Two pull rods drive the crank of an artificial knee through one cross pin, with up to 3.35 kN in each rod. From the midplane, the crank's two composite bushes, bore 8 mm, reach from 1.5 to 11.5 mm on either side. The rods, each with an 8 mm reamed hole, lie from 11.9 to 17.9 mm. Fixed walls stand 20 mm out on both sides, and unscrew for service. The crank's side faces stand at 11.8 mm, and between the walls it has 0.05 mm of play either way. The pin rocks through about 120 degrees at every deep bend, and all of that motion should happen in the crank's bushes, not in the rods. It must stay put sideways, yet let one rod come off for service. The space is open to rain and grit. Yearly need: 600.

The pin has to be tight in one rod and free in the bushes. Its left end is ground to 8.03 mm and pressed into that rod, and the rest is 7.98 mm. The right rod slips over it and is kept on by a circlip in a groove 7.6 mm across, so that rod comes off without a press.

Taking each rod's load at the middle of rod and bush, the bending stress is 3.35 kN × 8.4 mm / 50 mm³ = 560 MPa. That, the wear in the bushes and the rain point to 420 stainless, hardened to 50 HRC.

It is turned, hardened, then ground between centres, hence the small cone in each end. At 37.5 mm long, it ends 0.4 mm inside the wall on the circlip's side. The left rod can slide 0.1 mm before it meets the crank, and the crank 0.05 mm, which leaves 0.25 mm at worst. With this end 0.2 mm longer, only 0.05 mm would be left: too little for the tolerances of length and pressing, so the end might rub on the wall. Beyond the groove there is 0.7 mm of pin, where DIN 471 asks for 0.6 mm.

The model, in FreeCAD:

```python
"""Crank pin. Pressed into the left rod and a close fit in the right, so that it turns only in the crank's long bushes."""

import FreeCAD as App
import Part
from FreeCAD import Vector

ROD_X = 11.9
ROD_THICK = 6
PIN_PRESS = 8.03
PIN_RUN = 7.98
PIN_CENTRE = 2
PIN_END = 19.6
PIN_EDGE = 0.3
CLIP_X = 18
CLIP_GROOVE = (7.6, 0.9)


def turned(profile):
    """A solid of revolution from (radius, height) points."""
    points = [Vector(r, 0, z) for r, z in profile]
    face = Part.Face(Part.makePolygon(points + points[:1]))
    return face.revolve(Vector(0, 0, 0), Vector(0, 0, 1), 360)


def pin_end(d, groove):
    """The pin's right end, with the circlip's groove."""
    return [(d / 2, CLIP_X), (groove[0] / 2, CLIP_X), (groove[0] / 2, CLIP_X + groove[1]), (d / 2, CLIP_X + groove[1]), (d / 2, PIN_END - PIN_EDGE), (d / 2 - PIN_EDGE, PIN_END)]


PIN_HEAD = ROD_X + ROD_THICK
PIN_SEAT = [(PIN_PRESS / 2, -PIN_HEAD + 0.3), (PIN_PRESS / 2, -ROD_X - 0.5), (PIN_RUN / 2, -ROD_X)]

pin = turned([(0, -PIN_HEAD), (PIN_PRESS / 2 - 0.3, -PIN_HEAD), *PIN_SEAT, *pin_end(PIN_RUN, CLIP_GROOVE), (0, PIN_END)])
centres = [Part.makeCone(PIN_CENTRE / 3**0.5, 0, PIN_CENTRE, Vector(0, 0, z), Vector(0, 0, -z)) for z in (-PIN_HEAD, PIN_END)]  # centres for grinding

result = pin.cut(centres)
Part.show(result)
```
